Supply current enters a breaker pole through this conductor, which also holds the fixed contact. X runs back from the case's shoulder and Y up from its load end, in mm.

1. Bolt to a supply strap with a No. 10 screw at Y 89.5. The supply strap's front face is at X 29.8.
2. Pass through the top of the case at Y 80.
3. Carry a contact 5 across and 1.5 thick, centred at X 45.4, with its working face down at Y 62.
4. Stay put under 3.9 N of contact force and while the screw is tightened. Only the moulded case holds it.
5. An insulating fin stands 8 mm left of the pole's middle.
6. Carry 35 A continuously in 40 °C air.
7. 450,000 a year.

At 35 A the joint and the conductor must both run cool, so this is copper, stamped and bent in a progressive die and tinned except where the contact is brazed. The run is 9.7 × 1.6 mm, which gives 2.3 A/mm².

Three bends take it from the screw to the contact. The 11.2 mm step between the two upright legs also anchors it: once trapped in a matching slot, the strap can't be pulled out through the top of the case.

The tab widens to 12.7 mm round a 5.5 mm hole and stays 1.65 mm clear of the fin. Small notches in its edges leave about 7 mm² beside the hole, where the clamped supply strap shares the current. The bend radius equals the thickness.

The model, in build123d:

```python
"""Line strap."""

from build123d import *

STRAP_T, STRAP_R = 1.6, 1.6
TAB_X, TAB_TOP, TAB_W, TAB_L, NECK_W = 29, 94.3, 12.7, 11, 9.7
TAB_HOLE_D, TAB_HOLE_AT, TAB_NOTCH_AT, TAB_NOTCH_W = 5.5, 4.8, 6.2, 1.8
CONTACT_AT = (45.4, 62)
CONTACT_H = 1.5
CONTACT_LEG = CONTACT_AT[1] + CONTACT_H + STRAP_T / 2
LINE_PATH = [(TAB_X, TAB_TOP), (TAB_X, 77), (40.2, 77), (40.2, CONTACT_LEG), (48.3, CONTACT_LEG)]


def outline(points, r=0.6):
    """A polygon with round corners; a third number is that corner's own radius."""
    with BuildSketch(mode=Mode.PRIVATE) as sketch:
        with BuildLine():
            FilletPolyline(*[p[:2] for p in points], radius=[p[2] if len(p) > 2 else r for p in points], close=True)
        make_face()
    return sketch.face()


def band(path, t, r):
    """The edge of a strip of thickness t that is bent along path with inner radius r."""
    with BuildSketch(mode=Mode.PRIVATE) as sketch:
        with BuildLine():
            FilletPolyline(*path, radius=r + t / 2)
        trace(line_width=t)
    return sketch.face()


def symmetric(edge):
    """One edge along X, and its mirror image on the way back."""
    return edge + [(x, -y, *r) for x, y, *r in reversed(edge)]


def tab_outline():
    wing, neck = TAB_W / 2, NECK_W / 2
    near, far = TAB_NOTCH_AT - TAB_NOTCH_W / 2, TAB_NOTCH_AT + TAB_NOTCH_W / 2
    return outline(symmetric([(0, wing), (near, wing), (near, neck), (far, neck), (far, wing), (TAB_L, wing), (TAB_L, neck), (TAB_L + 1, neck, 0)]), 0.4)


tab = Plane((TAB_X, TAB_TOP, 0), x_dir=(0, -1, 0), z_dir=(1, 0, 0))
with BuildPart() as strap:
    extrude(band(LINE_PATH, STRAP_T, STRAP_R), NECK_W / 2, both=True)
    with BuildSketch(tab):
        add(tab_outline())
    extrude(amount=STRAP_T / 2, both=True)
    with Locations(tab * Pos(TAB_HOLE_AT, 0)):
        Cylinder(TAB_HOLE_D / 2, STRAP_T, mode=Mode.SUBTRACT)

result = strap.part
```
